- Closes the open lower ends of two hanging pillars above a sewing table, so that no lint or dirt drops out onto the cloth.
- Datum: the front face of the upright plate that both pillars stand against, at the middle of the gap between them.
- Pillars: steel tube with 2 mm walls and 3 mm outer corner radius, both 50 deep from the plate. One is 80 wide, the other 40, with a gap of 112 between them. They end 2 mm above the plate's lower edge.
- In the gap a thread guide hangs down past this level, 9 to 21 mm in front of the plate and 4 wide. Above it, an oiler's body starts 4 mm over the plate's lower edge.
- No load. Quantity: 5 a year.

Two loose caps would do, but they would have to be placed and held one by one for welding. Here both are one laser-cut piece of 2 mm DC01, joined by a narrow strip, so a single part closes both tubes.

The caps are 50 x 80 and 50 x 40 with 3 mm corners, the same outline as the tubes, and fill the 2 mm down to the plate's lower edge. The strip runs along the plate and is only 6 mm wide, which leaves 3 mm to the hanging thread guide. It also passes 2 mm under the oiler. The part is flat, so it needs no bending. It is welded to the tubes and powder coated with them.

CAD program (CadQuery, mm):

```python
"""Pillar sole."""

import cadquery as cq

SHEET = 2
PILLAR_D = 50
RECESS_W = 112
WIDE_PILLAR = 80
NARROW_PILLAR = 40


def slab(w, h, z0, z1, r, centre):
    """Rectangle with round corners, extruded from z0 to z1."""
    return (
        cq.Workplane("XY", origin=(*centre, z0))
        .rect(w, h)
        .extrude(z1 - z0)
        .edges("|Z")
        .fillet(r)
    )


result = cq.Workplane("XY").box(6, RECESS_W + 12, SHEET, centered=(False, True, False)).translate((-6, 0, 0))
for width, side in ((WIDE_PILLAR, 1), (NARROW_PILLAR, -1)):
    result = result.union(
        slab(PILLAR_D, width, 0, SHEET, 3, (-PILLAR_D / 2, side * (RECESS_W + width) / 2))
    )
```
